- Last gear of a toy's foot drive: it turns the axle of the driven wheel. Each toy has two, so 120,000 are needed a year.
- It meshes with a 12-tooth pinion of module 0.5, pressure angle 20°, profile shift +0.3, at 10 mm between centres. The reduction is 2.33.
- Along the axle, from the outside of the case's floor: the pinion's teeth lie at 10.2 to 13.2 mm, a larger gear turns below 10.2 mm, and the lid is at 13.5 mm.
- End play: the axle and the case each move 0.15 mm either way in the foot, and the pinion with its larger gear 0.15 mm either way in the case.
- The room round the gear is 15.5 mm across.
- It sits fast on a 2 mm steel axle with a knurl 0.15 mm over size.
- Torque: 0.03 N m running and 0.036 N m at the current limit, at 170 rpm.
- Greased, in a closed case, indoors.

A reduction of 2.33 from 12 teeth asks for 28, and module 0.5 then gives exactly 10 mm between centres. The pinion is shifted out by 0.3, so this gear is shifted in by the same amount and the centres stay put. Its tip circle is 14.7 mm, inside the 15.5 mm room.

I mould it in acetal, which runs quietly with little grease. The face is 2.5 mm wide and lies at 10.7 to 13.2 mm, level with the end of the pinion's teeth. With all end play against it, it still clears the larger gear by 0.05 mm; the other way it can just touch the lid, and up to 0.45 mm of it stands out of the pinion's teeth. At least 2.05 mm stay in mesh.

At 0.036 N m the tooth force is 36 / 7 = 5.1 N. On the 2.05 mm that always mesh, that bends a tooth with about 5.1 / (2.05 × 0.5 × 0.3) = 17 MPa, which acetal carries.

The bore is 1.98 mm. That light press only centres the gear, and the knurl carries the torque. A 0.3 mm lead-in at both ends lets it go on either way round.

CAD program (CadQuery, mm):

```python
"""Wheel gear. Its lower face is at z = 0, which lies 10.7 mm from the outside of the case's floor."""

import math
import cadquery as cq

LEAD = 0.3
PRESS = 0.02  # a hub on its shaft; a knurl 0.15 over the shaft does the holding
AXLE = 2.0
MODULE, BACKLASH, SHIFT = 0.5, 0.04, 0.3
WHEEL_TEETH = 28
GEAR_STEP = 2.5


def tan(degrees):
    return math.tan(math.radians(degrees))


def polar(at, radius, degrees):
    return (at[0] + radius * math.cos(math.radians(degrees)), at[1] + radius * math.sin(math.radians(degrees)))


def teeth(count):
    """The outline of an involute spur gear, 20 degrees, with a tooth on +X. Pinions are shifted out and wheels in."""
    shift, pitch = SHIFT if count < 17 else -SHIFT, MODULE * count / 2
    base, tip, root = pitch * math.cos(math.radians(20)), pitch + MODULE * (1 + shift), pitch - MODULE * (1.25 - shift)
    involute = lambda r: math.degrees(math.tan(a := math.acos(min(base / r, 1))) - a)
    half = lambda r: math.degrees((MODULE * (math.pi / 2 + 2 * shift * tan(20)) - BACKLASH) / (2 * pitch)) + involute(pitch) - involute(r)
    start = max(base, root)
    radii = [start, start + (tip - start) * 0.4, tip]
    outline = cq.Workplane("XY").moveTo(*polar((0, 0), start, -half(start)))
    for k in range(count):
        at = 360 * k / count
        rise, fall = [polar((0, 0), r, at - half(r)) for r in radii], [polar((0, 0), r, at + half(r)) for r in radii[::-1]]
        ahead = at + 360 / count - half(start)
        outline = (
            outline.threePointArc(rise[1], rise[2])
            .lineTo(*fall[0])
            .threePointArc(fall[1], fall[2])
            .threePointArc(polar((0, 0), root - 0.03, at + 180 / count), polar((0, 0), start, ahead))
        )
    return outline.close()


gear = (
    teeth(WHEEL_TEETH)
    .extrude(GEAR_STEP)
    .faces(">Z")
    .workplane(origin=(0, 0, 0))
    .hole(AXLE - PRESS)
)

# a lead-in at each end of the bore
result = (
    gear.faces("|Z")
    .edges(cq.selectors.BoxSelector((-AXLE, -AXLE, -1), (AXLE, AXLE, GEAR_STEP + 1), boundingbox=True))
    .chamfer(LEAD)
)
```
